A toy dinosaur carries two AAA cells in its back. This part closes the opening over them. Datum: x from the middle plane to the toy's left, y from the hips toward the tail, z from the floor, in mm.

- Opening: 26.2 wide, y -10.8 to 38.4 at z 60. It widens upward by 1 degree, and its rear face leans back 16 degrees. The wall round it is 1.6 thick, and the outside continues its surface, with two grooves 2.4 wide and 0.25 deep that cross the crest at about y 24 and 40.
- Under the left edge there is room to 3 below the outer surface.
- On the right, a seat 7.1 across with its floor at z 63.6. Below it is a brass M2 insert at x -16.2, y 11.6, top at z 60.8.
- Cells: 10.3 in diameter, axes at x ±5.4, falling 15 degrees to the tail through y 13.3, z 66.6. They must not lift.
- Four spines, 7.2 across, pass through at x 0, y -6, 4.6, 17.8 and 33.
- It opens only with a tool, and its fastener stays with it (IEC 62115).
- 100,000 a year.

The door must match a curved back, hold two cells down and keep its own screw. It is moulded in ABS with the same 1.6 mm wall as its surroundings, and has 0.15 mm of gap round the edge.

One screw is enough because two tongues, each 5 mm wide and 1.05 mm thick, hook about 1 mm under the left edge. An ear on the right reaches over the insert. Its web is 1.4 mm thick, with a 1.7 mm hole. The thread of a waisted M2 screw cuts through that hole once, and then the 1.3 mm waist slides in it. With 2.6 mm of thread on an 8 mm screw, the thread leaves the insert 0.2 mm before it meets the web.

Four ribs reach down to 0.3 mm above the cells, two over each, so a knock cannot lift them off their contacts. The rear edge leans with the opening, which lets the door swing out. The holes for the spines are 7.45 mm, 0.25 mm over the spines.

The model, in FreeCAD:

```python
"""Battery door."""

import math
import FreeCAD as App
import Part
from FreeCAD import Vector

DRAFT, FINE = 1, 0.7  # degrees, on walls and on bosses
GAP = 0.15  # between neighbouring mouldings
SCREW_WELL = 4.8
WEB = 1.4
KEEPER_HOLE = 0.85
TRUNK = (
    (-13.5, 91, -45, 91, 16, 0.5, 2, 2),
    (-12.5, 86.5, -47.5, 76, 18, 0.54, 2, 2),
    (-8.5, 84.5, -46, 59, 20.5, 0.6, 2, 2),
    (-5, 83, -40.5, 43, 22.5, 0.58, 2, 2),
    (-0.5, 80.5, -29, 31.5, 23, 0.52, 2, 2),
    (6, 78.5, -11, 25.5, 23.5, 0.48, 2, 2),
    (14, 75.5, 7.5, 25.5, 23.5, 0.48, 2, 2),
    (25.5, 73, 27, 30, 22.5, 0.5, 2, 2),
    (40.5, 70, 44, 36, 19, 0.5, 2, 2),
    (57, 67.5, 61, 45.5, 13, 0.5, 2, 2),
    (75, 69.5, 78, 56, 8, 0.5, 2, 2),
    (91, 74.5, 93.5, 66, 4.5, 0.5, 2, 2),
    (107, 80.4, 107, 76.4, 2, 0.5, 2, 2))
TRUNK_WALL = 1.6
TRUNK_ROOM_END = 11.6  # the rib where the tail turns solid
GROOVES = ((26, 52, 6), (42.5, 53, 7), (59.5, 56.5, 9), (76.5, 63, 12), (92, 70, 18))  # round the trunk and tail: y, z of the middle, lean in degrees
GROOVE_W, GROOVE_DEEP = 2.4, 0.25
NECK_Z = 89.5
CHEST_TAB_T = 1.1
DOOR_W, DOOR_FRONT, DOOR_REAR = 26.2, -10.8, 38.4  # where the opening begins, under the skin
DOOR_SCREW, DOOR_EAR_D = (-16.2, 11.6, 65), 6.8
DOOR_CAPTIVE = (2, 0.4, 8, 2.6)
DOOR_TONGUES = (7, 24)
DOOR_TONGUE_W = 5
DOOR_RIBS = (-12, 12)
BAY_AT, BAY_TILT = (0, 13.3, 66.6), -15
CELL_D = 10.3
CELL_PITCH = 10.8
CELL_PLAY = 0.3
DOOR_SPIKES = ((-6, 7.2, 6), (4.6, 7.2, 6.4), (17.8, 7.2, 6), (33, 7.2, 5.6))  # y, base, height
UP = Vector(0, 0, 1)
DOWN = Vector(0, 0, -1)
LEFT = Vector(1, 0, 0)


def tan(degrees):
    return math.tan(math.radians(degrees))


def polar(radius, degrees):
    return radius * math.cos(math.radians(degrees)), radius * math.sin(math.radians(degrees))


def tilted(at, degrees):
    """A level plane through at, tipped about x."""
    return App.Placement(Vector(*at), App.Rotation(LEFT, degrees))


def blend(ribs, u):
    """The rib at u, on a cubic B-spline that the given ribs steer."""
    def beyond(end, inner):
        return [2 * a - b for a, b in zip(end, inner)]
    row = [beyond(ribs[0], ribs[1]), *ribs, beyond(ribs[-1], ribs[-2])]
    k = min(max(math.floor(u), 0), len(ribs) - 2)
    t = u - k
    weights = ((1 - t) ** 3, 3 * t ** 3 - 6 * t * t + 4, -3 * t ** 3 + 3 * t * t + 3 * t + 1, t ** 3)
    return [sum(w * v for w, v in zip(weights, column)) / 6 for column in zip(*row[k:k + 4])]


def skin_point(ribs, u, turn, inset=0.0):
    """A point of the skin at rib u, turn radians round from the back, moved inward by inset."""
    back_y, back_z, front_y, front_z, half, widest, back_n, front_n = blend(ribs, u)
    c, s = math.cos(turn), math.sin(turn)
    n = back_n if c > 0 else front_n
    full = (abs(c) ** n + abs(s) ** n) ** (-1 / n)
    share = widest - c * full / 2 + (0.5 - widest) * (c * full) ** 2
    point = Vector(half * s * full, back_y + (front_y - back_y) * share, back_z + (front_z - back_z) * share)
    if inset:
        along = skin_point(ribs, u + 0.01, turn) - skin_point(ribs, u - 0.01, turn)
        normal = along.cross(skin_point(ribs, u, turn + 0.01) - skin_point(ribs, u, turn - 0.01))
        normal.normalize()
        inward = normal.dot(skin_point(ribs, u, turn + math.pi) - point)
        point = point + normal * math.copysign(inset, inward)
    return point


def spline(points, start, end, pace):
    """A cubic spline through points, with knots pace apart. start and end are its slopes per step at the ends."""
    last = len(points) - 1
    shares, sums = [0.0], [start]
    for k in range(1, last):
        shares.append(1 / (4 - shares[-1]))
        sums.append(((points[k + 1] - points[k - 1]) * 3 - sums[-1]) * shares[-1])
    slopes = [end]
    for k in range(last - 1, -1, -1):
        slopes = [sums[k] - slopes[0] * shares[k]] + slopes
    poles = [points[0], points[0] + start * (1 / 3)]
    for k in range(1, last):
        poles.append(points[k] * 2 - points[k + 1] + (slopes[k] * 2 + slopes[k + 1]) * (1 / 3))
    poles += [points[last] - end * (1 / 3), points[last]]
    curve = Part.BSplineCurve()
    curve.buildFromPolesMultsKnots(poles, [4] + [1] * (last - 1) + [4], [float(pace * k) for k in range(last + 1)], False, 3)
    return curve.toShape()


def skin(ribs, inset=0.0, last=None):
    """The solid inside a skin, or inside a surface that lies inset below it, lofted through sections that follow the ribs."""
    last = last or len(ribs) - 1
    count, around, front, sections = 3 * len(ribs), 24, 5, []
    for i in range(count):
        u = last * i / (count - 1)
        points = [skin_point(ribs, u, math.pi * (1 + (2 * k - front) / around), inset) for k in range(around)]
        if inset and i in (0, count - 1):  # the ends are flat
            middle = sum(points, Vector()) * (1 / around)
            normal = (points[0] - points[around // 2 + front]).cross(LEFT)
            normal.normalize()
            points = [p - normal * (p - middle).dot(normal) for p in points]
        ways = [(points[k + 1] - points[k - 1]) * (2 / 3) - (points[k + 2] - points[k - 2]) * (1 / 12) for k in (0, front)]
        sections.append(Part.Wire([  # the front of the section, and the rest
            spline(points[:front + 1], ways[0], ways[1], 1),
            spline(points[front:] + points[:1], ways[1], ways[0], 2)]))
    return Part.makeLoft(sections, True, False, False, 8)


def trunk_room(inset=TRUNK_WALL):
    return skin(TRUNK, inset, TRUNK_ROOM_END if inset < 2 else 10)


def crest(y):
    """Height of the back's crest at y."""
    low, high = 1, len(TRUNK) - 1
    for _ in range(30):
        u = (low + high) / 2
        low, high = (u, high) if blend(TRUNK, u)[0] < y else (low, u)
    return blend(TRUNK, u)[1]


def post(at, way, d, length, draft=0.0):
    """A round post or hole that starts at at with diameter d and widens along way by draft."""
    if draft:
        return Part.makeCone(d / 2, d / 2 + length * tan(draft), length, Vector(*at), way)
    return Part.makeCylinder(d / 2, length, Vector(*at), way)


def slab(low, high):
    return Part.makeBox(*(b - a for a, b in zip(low, high)), Vector(*low))


BAY = tilted(BAY_AT, BAY_TILT)


def trunk_hide():
    """The outside of the trunk from the neck's deck to the tip of the tail, with its segment grooves."""
    boxes = []
    for y, z, lean in GROOVES:
        box = slab((-30, -GROOVE_W / 2, -30), (30, GROOVE_W / 2, 30))
        boxes.append(box.transformed(tilted((0, y, z), lean).toMatrix()))
    grooves = Part.makeCompound(boxes).cut(skin(TRUNK, GROOVE_DEEP))
    hide = skin(TRUNK).cut(grooves)
    return hide.cut(slab((-60, -80, NECK_Z), (60, 120, NECK_Z + 20)))


def leaning(x0, x1, y0, y1, z, radius, draft=DRAFT):
    """A rounded prism that rises from z. Its rear face leans back with the bay, so that the door swings clear."""
    ends = []
    for high in (0, 30):
        grow, rear = high * tan(draft), y1 - high * tan(BAY_TILT)
        r = radius + grow
        # the corners' centres stay put at the front and on the sides
        centres = (
            (x0 + radius, y0 + radius, 180),
            (x1 - radius, y0 + radius, 270),
            (x1 - radius, rear - radius, 0),
            (x0 + radius, rear - radius, 90))
        corners = []
        for x, y, turn in centres:
            corners.append([Vector(x, y, z + high) + Vector(*polar(r, turn + step), 0) for step in (0, 45, 90)])
        edges = []
        for k, corner in enumerate(corners):
            edges.append(Part.Arc(*corner).toShape())
            edges.append(Part.LineSegment(corner[2], corners[(k + 1) % 4][0]).toShape())
        ends.append(Part.Wire(edges))
    return Part.makeLoft(ends, True, True)


def door_prism(grow):
    return leaning(-DOOR_W / 2 - grow, DOOR_W / 2 + grow, DOOR_FRONT - grow, DOOR_REAR + grow, 60, 1.5 + grow)


def ear_prism():
    """The door's ear, which reaches from its screw to the door."""
    (x, y, z), r = DOOR_SCREW, DOOR_EAR_D / 2
    return leaning(x - r, x + r + 5, y - r, y + r, z - WEB, r - 0.1)


def spike_holes(spikes):
    return [post((0, y, crest(y) - 4.5), UP, base + 0.25, 9) for y, base, _ in spikes]


def make_battery_door():
    x, y, z = DOOR_SCREW
    edge = DOOR_W / 2

    outline = door_prism(-GAP).fuse(ear_prism()).removeSplitter()

    room = trunk_room().cut(post((x, y, z - WEB), UP, DOOR_EAR_D - 0.3, 12, FINE))
    for side in (1, -1):  # ribs that keep the cells down
        for at in DOOR_RIBS:
            foot = Vector(side * CELL_PITCH / 2, at, CELL_D / 2 + CELL_PLAY)
            ends = []
            for high in (0, 8):
                w, h = (1 + high / 25) / 2, (6 + high / 25) / 2
                corners = [Vector(-w, -h, 0), Vector(w, -h, 0), Vector(w, h, 0), Vector(-w, h, 0), Vector(-w, -h, 0)]
                ends.append(Part.makePolygon([BAY.multVec(foot + c) + Vector(0, 0, high) for c in corners]))
            room = room.cut(Part.makeLoft(ends, True, True))

    # tongues hook under the left edge of the opening
    tongues = Part.makeCompound([
        slab((edge - 0.9, at - DOOR_TONGUE_W / 2, 60), (edge + 1.2, at + DOOR_TONGUE_W / 2, 85))
        for at in DOOR_TONGUES])
    overhang = slab((edge - 0.02, -10, 55), (20, 40, 90)).cut(trunk_room(TRUNK_WALL + GAP))
    tongues = tongues.cut(overhang)
    tongues = tongues.common(trunk_room(TRUNK_WALL / 2))
    tongues = tongues.cut(trunk_room(TRUNK_WALL + 0.1 + CHEST_TAB_T))

    door = trunk_hide().common(outline)
    door = door.cut(room)
    door = door.fuse(tongues).removeSplitter()
    door = door.cut(post((x, y, z), UP, SCREW_WELL - 0.3, 12, DRAFT))
    door = door.cut(post((x, y, z), DOWN, KEEPER_HOLE * DOOR_CAPTIVE[0], 3))
    for hole in spike_holes(DOOR_SPIKES):
        door = door.cut(hole)
    return door.removeSplitter()


result = make_battery_door()
Part.show(result)
```
